- Each side cover of a robot's skirt overlaps a fixed front panel. This part keeps the cover's long front edge from being pulled away, four to each edge.
- Yearly need: 2,400.
- Datum: a point on the cover's outside; x forward along the skin, depth measured inward. The skin curves at about 290 mm radius.
- Cover: ABS, 3 mm thick; the part is fixed to its inside.
- Front panel: ABS, from 4 to 7 mm deep, with a round window of 50 mm centred on the datum when the cover is in place.
- Motion: the cover goes on from the side, 12 mm too far back, then slides 12 mm forward. It comes off the same way.
- Room: 20 mm deep; at the lowest place a plate lies 7 mm above the part's middle.
- Load: a 150 N hand pull, at worst all on one part.
- Nothing may show outside.

The part has to enter the window, then catch under its front edge when the cover slides. That is a flat hook profile, so it is milled from 8 mm ABS plate and bonded to the ABS cover. A laser would melt ABS this thick, and its fumes hold hydrogen cyanide. A 3 mm cutter rounds the throat's corner, drawn sharp, to 1.5 mm; that clears the panel and spares the tongue's root a notch. Eight millimetres also pass under the plate at the lowest place.

Set back by 12 mm, the hook spans x -23 to 22 and passes the 25 mm radius of the window. Slid forward, its tip reaches x 34, which puts 9 mm under the panel. The gap under the panel is about 0.45 mm at the window's edge and opens to 1.4 mm at the tip, so the tongue leads itself in and ends with little play.

The sole follows the cover's curve, less 0.18 mm for glue. The tongue is about 7 mm deep at its root. A pull of 150 N, 11 mm out, gives about 26 MPa there, against some 40 for ABS.

CAD program (CadQuery, mm):

```python
"""Skirt hook. About a point of the skin: x runs forward along it, y outward. Its foot is bonded in the side cover, and its tongue lies under the front panel."""

import math
import cadquery as cq

WALL = 3
BOND = 0.18
LAP = 1
APRON = WALL + LAP  # depth of the front panel's outer face under the cover's outside
HOOK_HEEL, HOOK_THROAT, HOOK_TIP, HOOK_DEPTH, HOOK_R = -11, 23, 34, 15, 290  # from the window's middle; the radius is the skirt's
HOOK_PLAY = (0.2, 1.4)  # below the level of the front panel's inner face, at the throat and at the tip, which leads in
RIB = 8

def under(x, depth):
    return x, math.sqrt((HOOK_R - depth) ** 2 - x ** 2) - HOOK_R

foot, tongue = WALL + BOND, [under(x, APRON + WALL + play) for x, play in zip((HOOK_THROAT, HOOK_TIP), HOOK_PLAY)]
hook = (
    cq.Workplane("XY")
    .moveTo(*under(HOOK_HEEL, foot))
    .threePointArc(under(0, foot), under(HOOK_THROAT, foot))
    .polyline([*tongue, (HOOK_TIP, -HOOK_DEPTH), (HOOK_HEEL + HOOK_DEPTH - WALL, -HOOK_DEPTH)], includeCurrent=True)
    .close()
    .extrude(RIB / 2, both=True)
)

result = hook
```
